The lower run of a robot's cable chain needs a bed to lie on between two floor sleepers. Datum: chain centre line x = 0, middle sleeper's centre y = 0, sleeper tops z = 0.

The sleepers are 90 wide, at y = 0 and y = -900. Both have M5 threads at x = ±44, 20 mm toward +y from their centres. On the middle one, a pair at x = ±25, y = -34.2 takes the chain's fixed end. A cable clamp shares the threads at y = 20.

The chain is 100 wide and 35 high. As the carriage travels, its loop reaches y = -913. Chain and cables weigh about 1.5 kg per metre. A beam stands at x = 85. Nothing may rub on the floor or wander sideways. The shop floor is dry but mopped. One per rail, 3,000 a year.

The tray has to bridge 810 mm between the sleepers' near edges. A flat 1.5 mm sheet 140 wide would sag about 20 mm under itself and the chain. With both sides bent up to 20 mm, the same sheet sags less than 0.2 mm. The sides also keep the chain in line, with 18.5 mm of room on each side of it.

I laser cut it from 1.5 mm DC01 and make two bends, which needs no tool of its own. Black paint protects it from mopping water. It runs from y = -920, past the loop's farthest point, to y = 45, the edge of the middle sleeper.

Six 5.5 mm holes match the threads. Two screws hold the far end; the cable clamp's and the chain's own screws hold the near end through the tray. Its long rim is left square by the cut and has to be deburred by hand.

The model, in build123d:

```python
"""Chain tray."""

from dataclasses import dataclass
from math import pi
from types import SimpleNamespace
from build123d import *

PITCH = {2: 0.4, 2.5: 0.45, 3: 0.5, 4: 0.7, 5: 0.8, 6: 1, 8: 1.25, 10: 1.5}
CLEAR = {2: 2.4, 3: 3.4, 4: 4.5, 5: 5.5, 6: 6.6, 8: 9}
SLEEPER = SimpleNamespace(length=450, width=90, t=20, at=(-900, 0, 900), anchor_x=205, jack=(10, 25), jack_y=30, pin=(8, 20), pin_y=10, pin_depth=12)
BEAM = SimpleNamespace(w=45, h=135, length=2115, x=157.5, cell=45, slot=8.2, lip=3, pocket=(16, 6), land=13, web=4)
BLOCK = SimpleNamespace(w=48, length=84, top=40, under=5.5, holes=35, thread=8, y=105)
SADDLE = SimpleNamespace(w=90, h=50, skirt=36, wall=6)
CHAIN = SimpleNamespace(x=50, w=100, h=35, wall=8, bar=(18, 4), links=27, moving=-285, bend=-604, fixed=-12, screws=50)
RELIEF = SimpleNamespace(w=76, length=15, foot=5.5, screws=88, moving=148, fixed=20)
TRAY = SimpleNamespace(w=140, h=20, t=1.5, start=-920, end=45)
TONGUE = SimpleNamespace(t=5, screws=(50, 180))
BEAM_TOP = SLEEPER.t + BEAM.h
SADDLE_Z = BEAM_TOP + BLOCK.top
CARRIAGE_Z = SADDLE_Z + SADDLE.h
CHAIN_LOW, CHAIN_HIGH = SLEEPER.t + TRAY.t + CHAIN.h / 2, CARRIAGE_Z - TONGUE.t - CHAIN.h / 2
CHAIN_R = (CHAIN_HIGH - CHAIN_LOW) / 2
CHAIN_PITCH = (CHAIN.fixed + CHAIN.moving - 2 * CHAIN.bend + pi * CHAIN_R) / CHAIN.links
UP = (Align.CENTER, Align.CENTER, Align.MIN)


def above(z):
    return Plane((0, 0, z), (1, 0, 0), (0, 0, 1))


@dataclass
class Holes:
    """Like holes sunk into a face. kind: plain, tap or ream; sink: a counterbore's diameter and depth; mouth: the chamfer on its edge."""
    face: Plane
    spots: list
    d: float
    depth: float
    kind: str = "plain"
    blind: bool = False
    sink: tuple = None
    fine: float = None
    mouth: float = 0

    @property
    def pitch(self):
        return self.fine or PITCH[self.d]

    @property
    def drill(self):
        return {"plain": self.d, "ream": self.d - 0.2}.get(self.kind) or self.d - self.pitch

    @property
    def drill_depth(self):
        return self.depth + self.blind * (3 * self.pitch if self.kind == "tap" else 1 if self.kind == "ream" else 0)

    def places(self):
        """Where the screws' heads bear."""
        return [self.face.location * Pos(x, y, -self.sink[1] if self.sink else 0) for x, y in self.spots]

    def threads(self):
        ends = [[tuple(self.face.from_local_coords((x, y, z))) for z in (0, -self.depth)] for x, y in self.spots]
        return [{"male": False, "d": self.d, "pitch": self.pitch, "from": a, "to": b} for a, b in ends]


def drill(*patterns):
    for h in patterns:
        steps = [(h.d, h.depth), *([(h.drill, h.drill_depth)] if h.drill_depth > h.depth else []), *([h.sink] if h.sink else [])]
        for d, depth in steps:
            with BuildSketch(h.face) as circles:
                with Locations(*h.spots):
                    Circle(d / 2)
            extrude(circles.sketch, -depth, mode=Mode.SUBTRACT)
        if h.mouth:
            with Locations(h.face.offset(-h.mouth)), Locations(*h.spots):
                Cone(h.sink[0] / 2, h.sink[0] / 2 + h.mouth, h.mouth, align=UP, mode=Mode.SUBTRACT)


def lengthwise(y=0):
    """A section across the rail: x to the right, z up; it looks toward -y."""
    return Plane.XZ.offset(-y)


CHAIN_HOLES = Holes(above(CHAIN_LOW - CHAIN.h / 2 + CHAIN.bar[1]), [(x * CHAIN.screws / 2, CHAIN.fixed - CHAIN_PITCH / 2) for x in (-1, 1)], CLEAR[5], CHAIN.bar[1])
RELIEF_SPOTS = {end: [(x * RELIEF.screws / 2, y) for x in (-1, 1)] for end, y in (("fixed", RELIEF.fixed), ("moving", RELIEF.moving))}
TRAY_HOLES = Holes(above(TRAY.t), [(x, y + dy) for dy in SLEEPER.at[:2] for x, y in RELIEF_SPOTS["fixed"]] + CHAIN_HOLES.spots, CLEAR[5], TRAY.t)

with BuildPart() as tray:
    with BuildSketch(lengthwise(TRAY.end)):
        RectangleRounded(TRAY.w, 2 * TRAY.h, 2 * TRAY.t, align=(Align.CENTER, Align.MIN))
        offset(amount=-TRAY.t, mode=Mode.SUBTRACT)
        Rectangle(TRAY.w, TRAY.h, align=(Align.CENTER, Align.MIN), mode=Mode.INTERSECT)
    extrude(amount=TRAY.end - TRAY.start)
    drill(TRAY_HOLES)

result = tray.part
```
